- Purpose: turned by a key lock, it draws a drone's lid down and holds it while the drone is lifted by that lid.
- Datum: the lock's axis, at the shoulder of its plug; depth counts inward.
- Lock plug: a 7 mm square, 2.08 mm deep from the shoulder, with an M4 thread in its end. It turns 90 degrees, clockwise to lock as seen from the key.
- Catch pin: parallel to the axis and 14 mm plumb below it when locked. Its neck is 6 mm thick, from 0.2 mm before the shoulder to 4.3 mm behind it.
- Load: 134 N, pulling the lock's axis away from the pin. The pull must not turn the lock.
- The lid arrives up to 2 mm high on its foam seal.
- Room: 24 mm round the axis.
- Damp, with crop chemicals. Quantity: 200 a year.

The pull must pass through the lock's axis, or it would turn the plug. So the jaw is an arc about that axis, at 17.03 mm radius, just under the 6 mm pin. Over its last 30 degrees it opens by 2.5 mm, and this ramp catches a lid that stands 2 mm high and draws it down. A straight wall beside the pin ends the quarter turn.

It is a flat profile, so I laser-cut it from 2.28 mm stainless 304, which resists the chemicals. The sheet is thicker than the 2.08 mm square, so the M4 screw clamps the hook and not the plug's end. The hole is 7.1 mm square. An M4 button head is only 7.6 mm wide, so it would grip just 0.25 mm at each side of the hole, and a 7 mm cap head would drop through. The screw alone therefore wouldn't hold the hook safely, so I put a stainless M4 washer, 12 mm wide and 1 mm thick, under a button head. It overlaps the hook by 2.45 mm at each side of the hole, and covers the hole's corners too. The hook stands 0.2 mm proud of the square, so an M4 x 6 screw still reaches 4.8 mm into the plug.

At its narrowest, just above the pin, the web is about 10 mm wide, with its middle 7 mm from the line of pull. 134 N gives 0.95 N m there, about 30 MPa with the direct pull, and 304 yields near 200 MPa. The outside radius is 23 mm.

The model, in CadQuery:

```python
"""Lock hook. The origin is on the lock's axis, at the hook's inner face, 2.28 mm behind the plug's shoulder; z points outward, to the key."""

import math
import cadquery as cq

STAINLESS_T = 2.28
CAM_SQUARE = 7  # a washer 12 x 1 under the M4 button head spans the hole for it
HOOK_REACH, HOOK_R, HOOK_HUB_R, HOOK_RAMP, HOOK_PLAY, HOOK_CORNER_R = 14, 23, 8.5, 2.5, 0.03, 2
HOOK_HEEL, HOOK_LAND, HOOK_MOUTH = 50, 10, 40  # degrees from the plumb line
CATCH_D = 6


def polar(r, angle):
    return r * math.cos(math.radians(angle)), r * math.sin(math.radians(angle))


def hook_body():
    """As locked: the jaw lies under the catch pin's neck, plumb below the lock's axis, so that a pull on the lid can't turn it. A ramp draws the lid down."""
    r = CATCH_D / 2 + HOOK_PLAY
    spot = lambda radius, angle: polar(radius, -90 - angle)
    jaw, ramp = HOOK_REACH + r, (HOOK_LAND + HOOK_MOUTH) / 2
    stop = cq.selectors.BoxSelector((r - 0.5, -jaw - 0.5, 0), (r + 0.5, -HOOK_HUB_R + 0.5, STAINLESS_T))
    return (
        cq.Workplane("XY")
        .moveTo(0, -HOOK_HUB_R)
        .lineTo(r, -HOOK_HUB_R)
        .lineTo(r, -math.sqrt(jaw ** 2 - r ** 2))
        .threePointArc(spot(jaw, 0), spot(jaw, HOOK_LAND))
        .threePointArc(spot(jaw + 0.4 * HOOK_RAMP, ramp), spot(jaw + HOOK_RAMP, HOOK_MOUTH))
        .lineTo(*spot(HOOK_R, HOOK_MOUTH))
        .threePointArc(spot(HOOK_R, 0), spot(HOOK_R, -HOOK_HEEL))
        .lineTo(*spot(HOOK_HUB_R - 1, -HOOK_HEEL - 70))
        .lineTo(0, 0)
        .close()
        .extrude(STAINLESS_T)
        .edges("|Z")
        .edges(stop)
        .fillet(HOOK_CORNER_R)
    )


hub = cq.Workplane("XY").circle(HOOK_HUB_R).extrude(STAINLESS_T)
square = cq.Workplane("XY").rect(CAM_SQUARE + 0.1, CAM_SQUARE + 0.1).extrude(STAINLESS_T)

result = hook_body().union(hub).cut(square)
```
